- Stops a hand-turned worm shaft from moving endways in one direction, and sets its end play to 0.04 mm. Wear must be taken up later from outside.
- Depths run inward from the housing's outer face, on the worm's axis.
- Housing: 23 mm hole to 16 mm deep, then an M18 × 1.5 thread to 31 mm.
- Worm shaft: flat end, 14 mm across, at 33 mm.
- An M6 set screw in the housing comes in from the side at 7 mm.
- A press-in ball oiler, 6 mm across and 6 mm long, must feed the shaft's end from outside once a shift.
- Thrust: 40 Nm on a wheel of 30 mm pitch radius gives 40 / 0.030 = 1,330 N.
- Coolant and chips outside, oil inside.
- 600 a year.

The plug is a thrust face that must be finely adjustable and also let oil through. It is turned from C45 and blackened.

- **Thread:** M18 × 1.5. The whole 0.04 mm of end play is 0.04 / 1.5 × 360 = 10° of turn, which is easy to set by hand.
- **Thrust face:** flat, with a 4 mm oil hole. The ring between 4 and 14 mm has 141 mm², so 1,330 N gives 9.4 MPa.
- **Head:** plain, 22 mm across and 14 long. The set screw bears here and not on the thread. The hole is 0.5 mm clear all round, so a small burr doesn't jam the plug.
- **Socket:** a 10 mm hexagon, 8 deep, with a 10 mm round hole going on to 10. The key's corners stop 2 mm short of the oiler, which is pressed in below.
- **Relief:** 3 mm long and 15.5 across, between head and thread.

CAD program (FreeCAD, mm):

```python
"""End plug."""

import math

import FreeCAD as App
import Part
from FreeCAD import Vector

OILER_D = 6
OILER_FIT = 5.98
OIL_WAY = 4
PLUG_D, PLUG_L, PLUG_HEAD, PLUG_THREAD, PLUG_HEX, PLUG_SOCKET = 22, 33, 14, 18, 10, 8
PLUG_FLOOR = PLUG_SOCKET + 2


def turned(*corners):
    """Revolves a half section about z. A corner is (diameter, z)."""
    points = [Vector(d / 2, 0, z) for d, z in corners]
    section = Part.Face(Part.makePolygon(points + points[:1]))
    return section.revolve(Vector(0, 0, 0), Vector(0, 0, 1), 360)


def oiler_seat(z, depth):
    way = Part.makeCylinder(OIL_WAY / 2, depth, Vector(0, 0, z))
    return way.fuse(Part.makeCylinder(OILER_FIT / 2, OILER_D + 1, Vector(0, 0, z)))


def hexagon(across, z, height):
    radius = across / 2 / math.cos(math.pi / 6)
    points = [Vector(radius * math.cos(i * math.pi / 3), radius * math.sin(i * math.pi / 3), z)
              for i in range(6)]
    outline = Part.Face(Part.makePolygon(points + points[:1]))
    return outline.extrude(Vector(0, 0, height))


plug = turned((0, 0), (PLUG_D - 2 * 1.5, 0), (PLUG_D, 1.5), (PLUG_D, PLUG_HEAD),
              (15.5, PLUG_HEAD), (15.5, PLUG_HEAD + 3), (PLUG_THREAD, PLUG_HEAD + 3),
              (PLUG_THREAD, PLUG_L - 1), (PLUG_THREAD - 2 * 1, PLUG_L), (0, PLUG_L))
plug = plug.cut(hexagon(PLUG_HEX, 0, PLUG_SOCKET))
sink = PLUG_HEX / 2 + 1.5
plug = plug.cut(Part.makeCone(sink, 0, sink))
plug = plug.cut(Part.makeCylinder(PLUG_HEX / 2, PLUG_FLOOR - PLUG_SOCKET, Vector(0, 0, PLUG_SOCKET)))
plug = plug.cut(oiler_seat(PLUG_FLOOR, PLUG_L))  # oil way to the worm's thrust face

result = plug
Part.show(result)
```
